Needed: a cover for the flight electronics on a demonstrator drone, styled like the engine hood of a sports car, in red. 12 a year, without moulds.

Datum: the plane it stands on; x runs to the rear; mm.
- Its base is a sill from x -25 to 85, 72 wide.
- Threaded M3 lugs stand 2.2 inside the sill's sides, at x 9 and 76, 4.5 up.
- The circuit board inside is centred at x = 28, 54 x 38, with its top 12 up. It gives off 1.5 W.
- Leads enter through the front in a way 36 wide and 18 high.
- A 3.4 lead leaves through the rear at y = -9, 9 up. It is already plugged in when the cover goes on or comes off.

Warm air rises from the board, so the roof is where it should leave. Eleven slots, 3.2 mm wide at 6.7 mm pitch, run out from each side of a 4 mm spine and over the edges of the roof. They give the hood its look as well. A keel 3 mm wide, which reaches 8 mm below the roof, stiffens the spine, which the slots leave thin.

Sintered PA12 needs no supports under the slots, and the open underside lets the powder out. Red paint finishes it. Walls are 2 mm, thinning to 1.5 on the hump's slopes; the sides rise to 30 mm, the roof to 42, and a hump at the front to about 53.

Four 3.4 mm holes in the sides meet the lugs, so the screws are reached without touching the deck. The front has a 36 x 18 mm way for the leads. At the rear a 6 mm hole holds a split grommet for the lead. A slot 5.6 mm wide opens it downward, so the cover lifts off with the lead still plugged in.

CAD program (CadQuery, mm):

```python
"""Vented cover."""

import cadquery as cq

M3_CLEAR = 3.4
LEAD_IN = 0.5
CABIN_W = 72
CABIN_WALL = 2
SILL_H = 6
COVER_FRONT, COVER_REAR, COVER_SIDE_H, COVER_H = -25, 85, 30, 42
HUMP = ((COVER_SIDE_H, -25, 10, 72), (41, -25, 9, 66), (54, -23, -2, 48))  # height, front, rear, width
HUMP_SLOPE = 10
LOUVRES, LOUVRE_X, LOUVRE_PITCH, LOUVRE_W, LOUVRE_SPINE = 11, 12.5, 6.7, 3.2, 4
KEEL_H = 9  # under the louvres' spine
COVER_SCREW_XS, COVER_SCREW_H = (9, 76), 4.5
ARCH_W, ARCH_H = 36, 24  # the leads' way through the front; its height counts from the sill's foot, SILL_H below the datum
PUCK_WAY_Y, PUCK_WAY_H, PUCK_WAY_D, PUCK_SLOT_W = -9, 9, 6, 5.6  # the lead's way through the rear


def cover_body(inset):
    """The cover's outside, or the room in it."""
    half, length = CABIN_W / 2 - inset, COVER_REAR - COVER_FRONT - 2 * inset
    body = (
        cq.Workplane("XY", origin=(COVER_FRONT + inset, 0, 0))
        .box(length, 2 * half, COVER_H - inset, centered=(False, True, False))
        .edges("|X and >Z")
        .fillet(COVER_H - COVER_SIDE_H - inset)
    )
    rows = []
    for z, front, rear, width in HUMP:
        corners = [(front + inset, inset - width / 2, z), (rear - inset, inset - width / 2, z), (rear - inset, width / 2 - inset, z), (front + inset, width / 2 - inset, z)]
        rows.append(cq.Wire.makePolygon([cq.Vector(*corner) for corner in corners], close=True))
    above = (
        cq.Workplane("XY", origin=(HUMP[-1][1], 0, HUMP[-1][0] - inset - LEAD_IN))
        .transformed(rotate=(0, HUMP_SLOPE, 0))
        .box(3 * CABIN_W, 3 * CABIN_W, COVER_H, centered=(True, True, False))
    )
    hump = cq.Workplane(obj=cq.Solid.makeLoft(rows, True)).cut(above)
    return body.union(hump)


louvres = (
    cq.Workplane("XY", origin=(0, 0, COVER_SIDE_H - 1))
    .pushPoints([(LOUVRE_X + k * LOUVRE_PITCH, side * (LOUVRE_SPINE + CABIN_W) / 2) for k in range(LOUVRES) for side in (1, -1)])
    .rect(LOUVRE_W, CABIN_W)
    .extrude(COVER_H)
)
keel_length = COVER_REAR - LOUVRE_X + LOUVRE_W
keel = cq.Workplane("XY", origin=(COVER_REAR - 1 - keel_length, 0, COVER_H - 1 - KEEL_H)).box(
    keel_length, LOUVRE_SPINE - 1, KEEL_H, centered=(False, True, False)
)
arch = cq.Workplane("XY", origin=(COVER_FRONT, 0, 0)).box(
    3 * CABIN_WALL, ARCH_W, ARCH_H - SILL_H, centered=(True, True, False)
)
screws = (
    cq.Workplane("XZ")
    .pushPoints([(x, COVER_SCREW_H) for x in COVER_SCREW_XS])
    .circle(M3_CLEAR / 2)
    .extrude(CABIN_W, both=True)
)
# open below, so that the cover lifts off the rear lead and its grommet
puck_way = (
    cq.Workplane("YZ", origin=(COVER_REAR, PUCK_WAY_Y, PUCK_WAY_H))
    .circle(PUCK_WAY_D / 2)
    .extrude(-CABIN_WALL)
)
puck_slot = (
    cq.Workplane("YZ", origin=(COVER_REAR, PUCK_WAY_Y, PUCK_WAY_H / 2))
    .rect(PUCK_SLOT_W, PUCK_WAY_H)
    .extrude(-CABIN_WALL)
)

result = (
    cover_body(0)
    .cut(cover_body(CABIN_WALL))
    .cut(louvres)
    .union(keel)
    .cut(arch)
    .cut(screws)
    .cut(puck_way.union(puck_slot))
)
```
